Background: a four-post portal carries a lift. At the head and the foot of each post, a joint piece takes the bolted beams.

- The post is 120 mm square tube with a 4 mm wall, welded to one end of the piece. A foot plate or a lid is welded to the other end.
- Beam flanges are 130 mm wide, 100 mm high and 10 mm thick. They have four 11 mm holes for M10, 90 mm apart across and 64 mm up, about the middle of the face. The flange must bear round its screws.
- Beams arrive from the portal's inner side, and from the front or the rear depending on the corner. One part must serve all eight places.
- The inside can't be reached once the post is welded on.
- A side beam brings about 3 kN of shear and 0.5 kN m of bending.
- 320 a year, indoors, painted.

The flange's screws can't have nuts, so the wall itself has to hold the threads. I weld the collar from four S235 flats, 110 x 100 x 10, set edge to edge at the inner corners. The outer corners are filled with weld and ground flush, so that the flange lies flat.

Stock 130 x 130 x 10 square tube won't do. Its corners are rounded by some 15 to 30 mm, so its faces are flat to 50 mm from the middle at best, and the flange's outer holes reach 50.5 mm. The flats bear out to 55 mm, past the screws' heads at 53 mm.

Three faces get four M10 threads each, at 90 x 64 mm. With both the front and the rear face drilled, the same piece fits every corner. The fourth face stays plain.

The bending of 0.5 kN m over two screws and 64 mm gives about 3.9 kN a screw, which ten millimetres of thread in steel carry easily. The post's own 4 mm wall would hold less than three turns.

The 10 mm wall also suits the weld. The post's wall lies wholly on the collar's end face, and a 5 mm ledge is left outside it for the fillet. Sawing, a welding jig, a grinder, a drill jig and a tap are all that 320 a year need.

CAD program (CadQuery, mm):

```python
"""Post collar, welded from four flats; drawn in one piece, with its corner welds rounded."""

import cadquery as cq

COLLAR_TUBE = (130, 130, 10)
COLLAR_H = 100
FLANGE_BOLTS = (90, 64)


def corner_radius(section):
    return min(2 * section[2], 12)


def box_tube(section, length):
    w, h, wall = section
    r = corner_radius(section)
    bore = cq.Workplane("XY").box(w - 2 * wall, h - 2 * wall, length).edges("|Z").fillet(r - wall)
    return cq.Workplane("XY").box(w, h, length).edges("|Z").fillet(r).cut(bore)


w, h, wall = COLLAR_TUBE

# Bolt holes through both Y walls, and through the -X wall only
y_holes = cq.Workplane("XZ").rarray(*FLANGE_BOLTS, 2, 2).circle(10 / 2).extrude(h / 2, both=True)
x_holes = cq.Workplane("YZ", origin=(-w / 2, 0, 0)).rarray(*FLANGE_BOLTS, 2, 2).circle(10 / 2).extrude(wall)

result = box_tube(COLLAR_TUBE, COLLAR_H).cut(y_holes).cut(x_holes)
```
